This tube leads the air of a contrabass clarinet from the mouthpiece socket into the neck, and the player tunes by sliding it.

Datum: the lower face of the neck's sleeve, on its vertical axis.
- The sleeve's bore is 35.9 mm and 148 mm deep. At its inner end it meets a tube with a 34 mm bore. A slit collar clamps what slides in it.
- A ferrule with a 36.1 mm bore, 10 mm long, is soldered round the tube just below the sleeve.
- At least 20 mm of tuning travel is needed, airtight and smooth.
- The other end enters a socket with a 36.1 mm bore by 8 mm. It must point away from the neck and 26° upward, ending 90 to 110 mm from the sleeve's axis and 50 to 80 mm below the datum.
- The air passage stays 34 mm.
- The player's mouth may press with 20 N, about 200 mm out from the sleeve's axis.
- Warm, wet breath runs through it. 20 a year.

A 34 mm passage and a 36.1 mm socket point to drawn 36 × 1 mm tube, here in nickel silver, which resists breath and slides well. One bend of 116° at 64 mm radius turns it from straight down to 26° upward. The outer wall stretches by 18 / 64 = 28 %, so the tube is annealed and filled before bending.

The straight leg is ground to 35.85 mm over 148 mm, a running fit of 0.05 mm in the sleeve. Pushed home, it fills the sleeve and meets the neck's tube without a gap. Drawn out 20 mm, it still has 128 mm of guidance. The slide stays unplated to keep its fit; the rest is silver-plated.

The mouth's 20 N bends the slide by 4,000 N·mm, which is under 5 MPa.

CAD program (FreeCAD, mm):

```python
"""Crook. Its long leg is the tuning slide.

Drawn upside down: z points down in use. The origin is the start of the bend,
10 mm below the sleeve's lower face when the slide is pushed home.
"""

import FreeCAD as App
import Part
from FreeCAD import Vector

TUBE_R = 18
TUBE_WALL = 1
BEND_R = 64
CROOK_BEND = 1185
CROOK_ANGLE = 116
SLEEVE_FOOT, SLEEVE_TOP, SLEEVE_LAP = 1195, 1358, 15
SLIDE_D = 35.85
RECEIVER_LAP = 8

LEG_L = SLEEVE_TOP - SLEEVE_LAP - CROOK_BEND
SLIDE_L = SLEEVE_TOP - SLEEVE_LAP - SLEEVE_FOOT


# The leg runs up z to the origin, bends toward +x and runs on.
def rod(radius):
    bend_centre = Vector(BEND_R, 0, 0)
    bend_axis = Vector(0, 1, 0)

    leg = Part.makeCylinder(radius, LEG_L, Vector(0, 0, -LEG_L))
    disc = Part.Face(Part.Wire(Part.makeCircle(radius)))
    bend = disc.revolve(bend_centre, bend_axis, CROOK_ANGLE)
    receiver_end = Part.makeCylinder(radius, RECEIVER_LAP)
    receiver_end.rotate(bend_centre, bend_axis, CROOK_ANGLE)
    return leg.fuse(bend).fuse(receiver_end)


slide_foot = Vector(0, 0, -LEG_L)
slide_relief = Part.makeCylinder(TUBE_R + 1, SLIDE_L, slide_foot).cut(
    Part.makeCylinder(SLIDE_D / 2, SLIDE_L, slide_foot)
)

result = rod(TUBE_R).cut(rod(TUBE_R - TUBE_WALL)).cut(slide_relief)
Part.show(result)
```
